- Driven half of a slipping clutch on a toy's wheel axle. It gives way when a child pushes the toy along.
- Datum: gearbox middle, x along the axle.
- Axle: 3 mm steel, knurled from x = 3.6 to 9.
- Driving gear: nylon, loose on the axle. Four ramp teeth stand on its end face at x = 3.4; they are 0.6 mm high, with 50° flanks, between radii 1.6 and 3.0 mm. A spring presses them this way with about 6.5 N.
- Axle bearing: its inner end lies at x = 11.6. This part also has to keep the axle from shifting that way.
- Load: slips at about 40 mN m, in either direction.
- Greased. 200,000 a year.

The piece has two jobs: to take the gear's torque up to slipping, and to locate the axle endwise. One bush does both, so no separate spacer is needed.

It is moulded in acetal, which slides well on the nylon teeth. Four notches in its end match those teeth with 0.04 mm to spare. They run out through the rim of the bush, which is 6.4 mm across.

The bush is 8.05 mm long. It starts at the gear's end face and ends 0.15 mm short of the bearing, which is the axle's end play on this side. The bore is 0.06 mm under the shaft and grips the whole length of the knurl. The slip torque depends on friction, so it has to be measured.

The part in CadQuery (millimetres):

```python
"""Axle clutch. A notched bush, pressed on the axle's knurl; it also keeps the axle from shifting toward the bearing.

z = 0 is its notched end, which lies at x = 3.4 from the gearbox's middle; z runs along the brief's x.
"""

import math
import cadquery as cq

FINE_DRAFT = 0.6  # ribs, bosses and bores
PLAY = 0.15  # between mouldings that lie in one another
PRESS = 0.06  # interference on the blank of a knurled pin or shaft; the knurl's crests add 0.15
FACE_W = 2.5
GEAR_STEP = 3
BOX_IN = 12.6
BEARING_X = BOX_IN - 1
SECOND_X = 11.6
SHAFT_D = 3
COLLAR_R = 3.1
DOG_H, DOG_FLANK = 0.6, 50  # height and flank angle of the teeth; the clutch slips at about 0.04 N m
AXLE_DOGS = 4


def tan(angle):
    return math.tan(math.radians(angle))


def dogs(count, inner, outer, grow=0.0):
    """A clutch's ramp teeth, standing on the XY plane; the first lies on the X axis. Grown, they are its notches."""
    top, foot = 0.4 + grow, 0.4 + grow + DOG_H / tan(DOG_FLANK)
    section = [(-foot, 0), (foot, 0), (top, DOG_H + grow), (-top, DOG_H + grow)]
    dog = (
        cq.Workplane("YZ", origin=(inner - 2 * grow, 0, 0))
        .polyline(section)
        .close()
        .extrude(outer - inner + 4 * grow)
    )
    return [dog.rotate((0, 0, 0), (0, 0, 1), k * 360 / count) for k in range(count)]


IDLER_X = SECOND_X - 3 * GEAR_STEP  # outer face of the wheel
AXLE_TEETH_X = (IDLER_X - FACE_W - 0.2, IDLER_X + 0.2 + DOG_H)

length = BEARING_X - PLAY - AXLE_TEETH_X[1]
radius = COLLAR_R + 0.1
bore = (SHAFT_D - PRESS) / 2
lead_in = 0.15  # chamfer at the mouth of the bore

bush = (
    cq.Workplane("XZ")
    .polyline([
        (bore + lead_in, 0),
        (radius, 0),
        (radius - length * tan(FINE_DRAFT), length),
        (bore, length),
        (bore, lead_in),
    ])
    .close()
    .revolve(360, (0, 0, 0), (0, 1, 0))
)
for notch in dogs(AXLE_DOGS, SHAFT_D / 2 - 0.2, COLLAR_R + 0.5, 0.04):
    bush = bush.cut(notch)

result = bush
```
